- Lower half of the housing at the outer end of a drone's arm. It carries the motor and its speed controller and grips the arm tube.
- Datum: the rotor's axis where it crosses the joint plane with the upper half; x points outward along the arm.
- Arm tube: 28 mm outside, 1 mm wall, axis in the joint plane, ending at x = -38.6, with a 4.2 mm hole in its underside at x = -55.
- Upper half: 2.8 mm holes at x = -66 and -43, y = ±19, and a 2.4 mm hole at x = 26. It will follow this part's outline.
- Motor plate: underside 7 mm below the joint, 2.9 mm holes at (±10, ±17).
- Controller: board 50 × 26 mm with 5 mm cut off each corner at 45°, x from -28 to 22, underside 12.2 mm below the joint; 2.4 mm holes at (-1, 9.5) and (-16, -9.5), seen from above.
- Loads: 9.3 N upward and 0.14 N m about the rotor's axis.
- Outdoors, light rain. 3,600 a year.

At 3,600 a year a mould pays, and one shot forms every boss. I choose PA6-GF30 with 2 mm walls, 3 mm round the tube, parted at the joint face and drafted so that it draws straight off the core.

The tube lies in a 28 mm half-bore 38 mm long. Along it the joint face is set back 0.2 mm, so the screws close on the tube before the halves touch. A 3.9 mm pin enters the tube's hole and stops it turning or pulling out. Just beyond the tube's end a shoulder with a 25 mm bore closes the sleeve.

Four 7 mm bosses take brass inserts for the motor plate, because its screws come out for repair. Thrust pulls each with only 9.3 / 4 = 2.3 N. The controller needs less, so two 4.6 mm bosses with 1.8 mm pilots take tapping screws.

Hexagonal pockets under the lugs hold the sleeve nuts. Rain that gets in leaves by a 2 mm drain near the deepest point.

The part in CadQuery (millimetres):

```python
"""Pod bowl, drawn upside down: it is turned half round about the x axis, so z points down from the joint face and y is reversed."""

import math
import cadquery as cq

TUBE_D = 28
M25_CLEAR = 2.7
TAPPER_PILOT = 1.8
DRAFT = 1.5
POD_ROWS = [(-77, 17, 17, 2), (-58, 17, 17, 2), (-42, 17, 17, 2), (-30, 20, 18, 2.1), (-16, 25, 20, 2.2),
            (-2, 27, 21, 2.3), (36, 26, 20.5, 2.3)]
POD_NOSE, POD_POINT, POD_WALL, SLEEVE_END, TUBE_END = 30, 1.7, 2, -76, -38
LUG_X, LUG_Y, LUG_D, LUG_H, SLEEVE_GAP, NUT_POCKET, NUT_POCKET_AF = (-66, -43), 19, 8, 6, 0.4, 2.6, 5.1
BAND_D, BAND_W = 36, 6
POD_PIN_X = -55
POD_PIN_D = 3.9
POD_PIN_H = 2
STOP_T = 2
STOP_BORE = 25
DRAIN_X, DRAIN_D, NOSE_SCREW_X, POD_BOSS_D = -8, 2, 26, 4.6
SEAT_H = -5
SEAT_T = 2
SEAT_BOSS = (10, 17)
SEAT_BOSS_D = 7
SEAT_INSERT_D = 3.5
SEAT_INSERT_L = 4
ESC_H = -12.2
ESC_HOLES = [(-1, 9.5), (-16, -9.5)]

SEAT_HOLES = [(side * SEAT_BOSS[0], way * SEAT_BOSS[1]) for way in (1, -1) for side in (1, -1)]
LUGS = [(x, way * LUG_Y) for x in LUG_X for way in (1, -1)]


def section(x, half, high, n, sink, slope):
    """Half a superellipse across X, standing on z = -sink; its flanks lean in by the draft."""
    rise_to, lean = high + sink, min(slope * high, 0.6 * half)
    turns = [k * math.pi / 400 for k in range(401)]
    rise = [abs(math.sin(t)) ** (2 / n) if 0 < k < 400 else 0 for k, t in enumerate(turns)]
    fine = [cq.Vector(x, (half - lean * r) * math.copysign(abs(math.cos(t)) ** (2 / n), math.cos(t)), rise_to * r - sink)
            for t, r in zip(turns, rise)]
    run = [0]
    for a, b in zip(fine, fine[1:]):
        run.append(run[-1] + (b - a).Length)
    spots = [(sum(r <= s for r in run) - 1, s) for s in (run[-1] * k / 12 for k in range(1, 12))]
    points = [fine[0], *(fine[i] + (fine[i + 1] - fine[i]) * ((s - run[i]) / (run[i + 1] - run[i])) for i, s in spots), fine[-1]]
    ways = [cq.Vector(0, -lean, way * rise_to).normalized() * (run[-1] / 12) for way in (1, -1)]
    return cq.Wire.assembleEdges([
        cq.Edge.makeSpline(points, tangents=ways, parameters=list(range(13)), scale=False),
        cq.Edge.makeLine(fine[-1], fine[0]),
    ])


def evenly(rows, count=36):
    """Rows at even steps on curves through the given ones that never overshoot them."""
    steps = [math.hypot(b[0] - a[0], max(abs(b[1] - a[1]), abs(b[2] - a[2]))) for a, b in zip(rows, rows[1:])]
    rates = [[(v - u) / h for u, v in zip(a, b)] for a, b, h in zip(rows, rows[1:], steps)]
    slopes = [rates[0], *([2 * p * q / (p + q) if p * q > 0 else 0 for p, q in zip(a, b)] for a, b in zip(rates, rates[1:])), rates[-1]]
    out = []
    for i in range(count):
        s, k = i * sum(steps) / (count - 1), 0
        while k < len(steps) - 1 and s > steps[k]:
            s, k = s - steps[k], k + 1
        t, h = s / steps[k], steps[k]
        out.append([(1 + 2 * t) * (1 - t) ** 2 * a + t * (1 - t) ** 2 * h * p + t * t * (3 - 2 * t) * b + t * t * (t - 1) * h * q
                    for a, b, p, q in zip(rows[k], rows[k + 1], slopes[k], slopes[k + 1])])
    return out


def half_body(rows, end, wall=0, point=2):
    """A smooth solid above z = 0 through rows (x, half width, height, fullness), domed over end, the more pointed the further
    point is under 2. With wall: the room inside."""
    stations = [*(row[0] for row in rows[:-1]), rows[-1][0] - end]
    inner = []
    for k, (x, row) in enumerate(zip(stations, rows)):
        a, b = max(k - 1, 0), min(k + 1, len(rows) - 1)
        inner.append((x, *(row[i] - wall * math.hypot(1, (rows[b][i] - rows[a][i]) / (stations[b] - stations[a])) for i in (1, 2)), row[3]))

    def dome(row, depth):
        return [(row[0] + depth * (1 - f ** point) ** (1 / point), row[1] * f, row[2] * f, row[3])
                for f in (0.08, 0.2, 0.3, 0.4, 0.5, 0.6, 0.7, 0.8, 0.88)]

    rows = evenly(inner + dome(inner[-1], end - wall)[::-1])
    near = [(rows[max(k - 1, 0)], rows[min(k + 1, len(rows) - 1)]) for k in range(len(rows))]
    steep = [min(math.hypot(1, (b[1] - a[1]) / (b[0] - a[0])), 4) for a, b in near]
    wires = [section(*row, 0.5 * bool(wall), math.tan(math.radians(DRAFT)) * s) for row, s in zip(rows, steep)]
    return cq.Workplane(obj=cq.Solid.makeLoft(wires))


def peg(points, d, z0, z1, draft=0.0):
    """Round bosses or holes, d across at z0, narrowing by the draft toward z1."""
    spots = cq.Workplane("XY", origin=(0, 0, z0)).pushPoints(points)
    if not draft:
        return spots.circle(d / 2).extrude(z1 - z0)
    far = d / 2 - (z1 - z0) * math.tan(math.radians(draft))
    cone = cq.Solid.makeCone(d / 2, far, z1 - z0)
    return spots.eachpoint(lambda spot: cone.moved(spot), useLocalCoordinates=True)


def slab(x0, x1, half, z0, z1, draft=0.0):
    """A block, half wide to each side, whose ends lean in by the draft from z0 toward z1."""
    lean = abs(z1 - z0) * math.tan(math.radians(draft))
    return (
        cq.Workplane("XZ")
        .polyline([(x0, z0), (x1, z0), (x1 - lean, z1), (x0 + lean, z1)])
        .close()
        .extrude(half, both=True)
    )


def rod_x(d, x0, x1):
    return cq.Workplane("YZ", origin=(x0, 0, 0)).circle(d / 2).extrude(x1 - x0)


def band(x):
    """Half a ring round the sleeve, with flanks at 60 degrees."""
    foot, top = (BAND_W + 1) / 2, (BAND_W + 1) / 2 - 2 / math.tan(math.radians(60))
    r = BAND_D / 2
    return (
        cq.Workplane("XY")
        .polyline([(x - foot, r - 2), (x + foot, r - 2), (x + top, r), (x - top, r)])
        .close()
        .revolve(180, (0, 0, 0), (1, 0, 0))
    )


def pod_body(wall=0):
    return half_body(POD_ROWS, end=POD_NOSE, wall=wall, point=POD_POINT)


def pod_outside():
    outside = pod_body().cut(slab(SLEEVE_END - 10, SLEEVE_END - 0.1, 30, 25, -1, DRAFT))
    for x in LUG_X:
        outside = outside.union(band(x))
    nuts = (
        cq.Workplane("XY", origin=(0, 0, LUG_H))
        .pushPoints(LUGS)
        .polygon(6, NUT_POCKET_AF / math.cos(math.pi / 6))
        .extrude(NUT_POCKET)
    )
    return outside.union(peg(LUGS, LUG_D, 0, LUG_H + NUT_POCKET, DRAFT)).cut(nuts)


def pod_room():
    nose, seat = [(NOSE_SCREW_X, 0)], SEAT_T - SEAT_H
    board = [(x, -y) for x, y in ESC_HOLES]
    bore = (
        rod_x(TUBE_D, SLEEVE_END - 4, TUBE_END + 1)
        .intersect(slab(SLEEVE_END - 3, TUBE_END + 0.4, 20, -1, 15, DRAFT))
        .cut(peg([(POD_PIN_X, 0)], POD_PIN_D, TUBE_D / 2 - POD_PIN_H, TUBE_D, -DRAFT))
    )
    return (
        pod_body(POD_WALL)
        .cut(slab(SLEEVE_END - 10, TUBE_END + STOP_T, 30, -2, 25, -DRAFT))
        .union(bore)
        .union(rod_x(STOP_BORE, TUBE_END - 1, TUBE_END + STOP_T + 2))
        .union(slab(SLEEVE_END - 2, TUBE_END - 0.5, 24, -1, SLEEVE_GAP / 2))
        .union(peg(LUGS, M25_CLEAR + 0.1, -1, LUG_H + 0.5, 0.5))
        .cut(peg(nose, POD_BOSS_D, 0, 20, -1))
        .union(peg(nose, TAPPER_PILOT, -1, 8))
        .cut(peg(SEAT_HOLES, SEAT_BOSS_D, seat, 22, -1))
        .union(peg(SEAT_HOLES, SEAT_INSERT_D, seat - 1, seat + SEAT_INSERT_L + 1))
        .cut(peg(board, POD_BOSS_D, -ESC_H, 22, -1))
        .union(peg(board, TAPPER_PILOT, -ESC_H - 1, -ESC_H + 5.8))
        .union(peg([(DRAIN_X, 0)], DRAIN_D, 16, 23, 1))
    )


result = pod_outside().cut(pod_room())
```
